The body side of a quadcopter arm's fold joint grips a 34.95 mm tube, 48 mm deep, and lets the outer arm swing down 90°. From the centre of the butting face, with x outward and z up, the 6 mm hinge screw lies across the arm at x 0, z −35; it carries a tongue 14 mm wide over its bushes, whose end face is 8 mm from the hinge, and a 10 mm brake sleeve with a 19 mm flange, keyed by a 3 mm pin at x −6, z −29. A 20 mm wide latch lever turns on a 5 mm pin at x −7, z 30, a 3 mm pin at x −36 on top fixes the tube's angle, and wires with 16.7 mm plugs pass through a grommet for a 25 mm hole in a 2 mm wall. Opened 90°, the lever rests its two horns on the socket's back at z 22, x −18 to −24; the foot of its spring bears on the same face. Thrust pulls the hinge outward with 660 N and presses the faces together above z 8; we need 800 a year, for outdoor use.

Tube seat, hinge and latch must stay true to one another, so I make them in one piece, milled and bored from 6061-T6 and anodised.

The seat is 35.1 mm, with a 26 mm slit and two M3 pinch screws at its mouth. It ends at a 2 mm floor for the grommet. In front of that, a 33 mm recess gives the wires room to bend.

The fork is 28 mm wide with a 14.3 mm gap. One cheek touches the tongue's bush; the other leaves 0.3 mm, so the brake sleeve can press. The fork's floor is 8 mm above the hinge and stops the tongue at 90°. With 660 N acting 8 mm below that floor, the weaker cheek sees about 14 MPa.

On top, two cheeks 20.4 mm apart guide the lever with 0.2 mm a side. Their holes are 0.02 mm under size, to hold the latch pin.

The model, in build123d:

```python
"""Inner socket."""

import math
from build123d import *

CLEAR = {3: 3.4, 4: 4.5}  # clearance holes, ISO 273 medium
CLAMP_PLAY = 0.1  # of a tube in its seat before it is pinched
PIN_PRESS = 0.02  # a dowel's hole is reamed so much under
LEAD_IN = 0.5
SLIT = 1.5
PINCH_M = 3
ARM_D = 35
SOCKET_D, SOCKET_L, SOCKET_SEAT, SOCKET_WAY, SOCKET_FLAT = 40, 56, 48, 33, 9
WEB_T = 2
WEB_HOLE = 25
SOCKET_SLIT_L, SOCKET_BLEND, KEEL, KEEL_FLAT = 26, 6.5, 21, 7
EAR_L, EAR_Y, EAR_TOP, EAR_R, PINCH_Y, PINCH_SPOT_D = 11, 25.5, 7, 2, 21.5, 6.2
KEY_D = 3
KEY_FROM_MOUTH = 20
HINGE_Z, HINGE_R, HINGE_D, FORK_W, FORK_L, FORK_GAP = -35, 8, 6, 28, 14, 14.3
TONGUE_W = 12
TONGUE_ROOT = -22
BUSH_FLANGE_T = 1
THIMBLE_D = 10
THIMBLE_SPOT_D = 20
THIMBLE_SINK = 1
THIMBLE_KEY_R = 8.5
THIMBLE_KEY_ANGLE = 135
LATCH_PIVOT = (-7, 30)
LATCH_PIN_D = 5
CHEEK_W, CHEEK_R, CHEEK_GAP, CHEEK_FLOOR, LATCH_PAD_L = 28, 7, 20.4, 22, 25
BELOW = (Align.CENTER, Align.CENTER, Align.MAX)
ABOVE = (Align.CENTER, Align.CENTER, Align.MIN)


def polar(radius, angle):
    return radius * math.cos(math.radians(angle)), radius * math.sin(math.radians(angle))


def outline(*corners, mode=Mode.ADD):
    """Adds a closed outline to the sketch; a corner is (x, y) or (x, y, radius)."""
    with BuildSketch() as flat:
        with BuildLine():
            radii = [corner[2] if len(corner) > 2 else 0 for corner in corners]
            if any(radii):
                FilletPolyline([corner[:2] for corner in corners], radius=radii, close=True)
            else:
                Polyline([corner[:2] for corner in corners], close=True)
        make_face()
    add([face if face.normal_at().Z > 0 else -face for face in flat.faces()], mode=mode)


def blend(sketch, radius):
    """Rounds the sketch's inside corners, as an end mill leaves them."""
    face = sketch.faces()[0]
    covered = lambda v: sum(face.is_inside((v.X + x, v.Y + y, 0)) for x, y in (polar(0.05, 7 + 10 * k) for k in range(36)))
    fillet([v for v in sketch.vertices() if covered(v) > 19], radius)


def drill(at, way, diameter, depth, lead_in=0):
    """A flat-bottomed hole from a point along a direction."""
    with Locations(Plane(origin=at, z_dir=way)):
        Cylinder(diameter / 2, depth, align=ABOVE, mode=Mode.SUBTRACT)
        if lead_in:
            Cone(diameter / 2 + lead_in, diameter / 2, lead_in, align=ABOVE, mode=Mode.SUBTRACT)


def pinch_hole(at, way, half):
    """Clearance down to the slit at a point, thread beyond it."""
    drill(at, -Vector(way), CLEAR[PINCH_M], half)
    drill(at, way, PINCH_M, half)


KEY_X = SOCKET_L - KEY_FROM_MOUTH
WAY_L = SOCKET_L - SOCKET_SEAT - WEB_T


def socket_section(ears=False, fork=False, cheeks=False):
    """The section of a fold socket, with what stands off it at that place."""
    half = SOCKET_D / 2
    with BuildSketch() as section:
        Circle(half)
        outline((half, 0), (-half, 0), (-half, -SOCKET_FLAT), (-KEEL_FLAT, -KEEL), (KEEL_FLAT, -KEEL), (half, -SOCKET_FLAT))
        if ears:
            outline((-EAR_Y, -SOCKET_FLAT), (EAR_Y, -SOCKET_FLAT), (EAR_Y, EAR_TOP), (-EAR_Y, EAR_TOP))
        if fork:
            Rectangle(FORK_W, -TONGUE_ROOT, align=(Align.CENTER, Align.MAX))
        if cheeks:
            Rectangle(CHEEK_W, CHEEK_FLOOR, align=(Align.CENTER, Align.MIN))
        if ears or fork or cheeks:
            blend(section, SOCKET_BLEND)
    return section.sketch


def along_x(section, start, end):
    extrude(Plane.YZ.offset(start) * section, end - start, dir=(1, 0, 0))


def pinch_seat(mouth, way, seat, slit):
    """Tube seat, slit and pinch screw holes at a collar's mouth; way is +1 if the seat runs toward +x."""
    drill((mouth, 0, 0), (way, 0, 0), ARM_D + CLAMP_PLAY, seat, LEAD_IN)
    with Locations((mouth, 0, 0)):
        Box(2 * slit, 3 * EAR_Y, SLIT, mode=Mode.SUBTRACT)
    for y in (-PINCH_Y, PINCH_Y):
        pinch_hole((mouth + way * EAR_L / 2, y, 0), (0, 0, -1), KEEL)
        drill((mouth + way * EAR_L / 2, y, EAR_TOP), (0, 0, 1), PINCH_SPOT_D, KEEL)


def pinch_collar(mouth, way):
    with BuildPart() as ears:
        along_x(socket_section(ears=True), mouth, mouth + way * EAR_L)
        with BuildSketch():
            with Locations((mouth + way * EAR_L / 2, 0)):
                RectangleRounded(EAR_L, 2 * EAR_Y, EAR_R)
        extrude(amount=SOCKET_D, both=True, mode=Mode.INTERSECT)
    add(ears.part)
    pinch_seat(mouth, way, SOCKET_SEAT, SOCKET_SLIT_L)


def latch_cheeks(x, z, hole):
    """Two cheeks on a socket's back, with a hole for a pin at x, z."""
    along_x(socket_section(cheeks=True), x - CHEEK_R, x + CHEEK_R)
    with BuildPart() as cheeks:
        with BuildSketch(Plane.XZ):
            outline((x - CHEEK_R, CHEEK_FLOOR), (x + CHEEK_R, CHEEK_FLOOR), (x + CHEEK_R, z + CHEEK_R, CHEEK_R - 0.5), (x - CHEEK_R, z + CHEEK_R, CHEEK_R - 0.5))
        extrude(amount=CHEEK_W / 2, both=True)
        Box(4 * SOCKET_L, CHEEK_GAP, 4 * SOCKET_D, mode=Mode.SUBTRACT)
        drill((x, -CHEEK_W, z), (0, 1, 0), hole, 2 * CHEEK_W)
    add(cheeks.part)


BUSH_FACE = TONGUE_W / 2 + BUSH_FLANGE_T
THIMBLE_SPOT_Y = FORK_W / 2 - THIMBLE_SINK
THIMBLE_KEY = Vector(0, THIMBLE_SPOT_Y, HINGE_Z) + Vector(*polar(THIMBLE_KEY_R, THIMBLE_KEY_ANGLE)).rotate(Axis.X, 90)


def wire_way(way):
    """From a socket's butting face: room for the wires to bend in, and the grommet's hole behind it."""
    drill((0, 0, 0), (way, 0, 0), SOCKET_WAY, WAY_L, LEAD_IN)
    drill((0, 0, 0), (way, 0, 0), WEB_HOLE, SOCKET_L)


low, round_r = HINGE_Z - HINGE_R, HINGE_R - 0.5
with BuildPart() as socket:
    along_x(socket_section(), -SOCKET_L, 0)
    along_x(socket_section(fork=True), -FORK_L, 0)
    along_x(socket_section(cheeks=True), -LATCH_PAD_L, -FORK_L)  # the pad for the spring's foot and the lever's horns
    latch_cheeks(*LATCH_PIVOT, LATCH_PIN_D - PIN_PRESS)
    with BuildSketch(Plane.XZ):
        outline((-FORK_L, TONGUE_ROOT), (-FORK_L, HINGE_Z + HINGE_R), (-HINGE_R, low, round_r), (HINGE_R, low, round_r), (HINGE_R, HINGE_Z + HINGE_R, HINGE_R / 2), (0, HINGE_Z + HINGE_R), (0, TONGUE_ROOT))
    extrude(amount=FORK_W / 2, both=True)
    with Locations((0, FORK_GAP / 2 - BUSH_FACE, HINGE_Z + HINGE_R)):  # the fork's floor stops the tongue's heel
        Box(4 * FORK_L, FORK_GAP, 3 * HINGE_R, align=BELOW, mode=Mode.SUBTRACT)
    drill((0, 0, HINGE_Z), (0, -1, 0), HINGE_D, FORK_W)
    drill((0, 0, HINGE_Z), (0, 1, 0), THIMBLE_D, FORK_W)
    drill((0, THIMBLE_SPOT_Y, HINGE_Z), (0, 1, 0), THIMBLE_SPOT_D, FORK_W)
    drill(THIMBLE_KEY, (0, -1, 0), KEY_D, THIMBLE_SPOT_Y)
    pinch_collar(-SOCKET_L, 1)
    wire_way(-1)
    drill((-KEY_X, 0, 0), (0, 0, 1), KEY_D, SOCKET_D)

result = socket.part
```
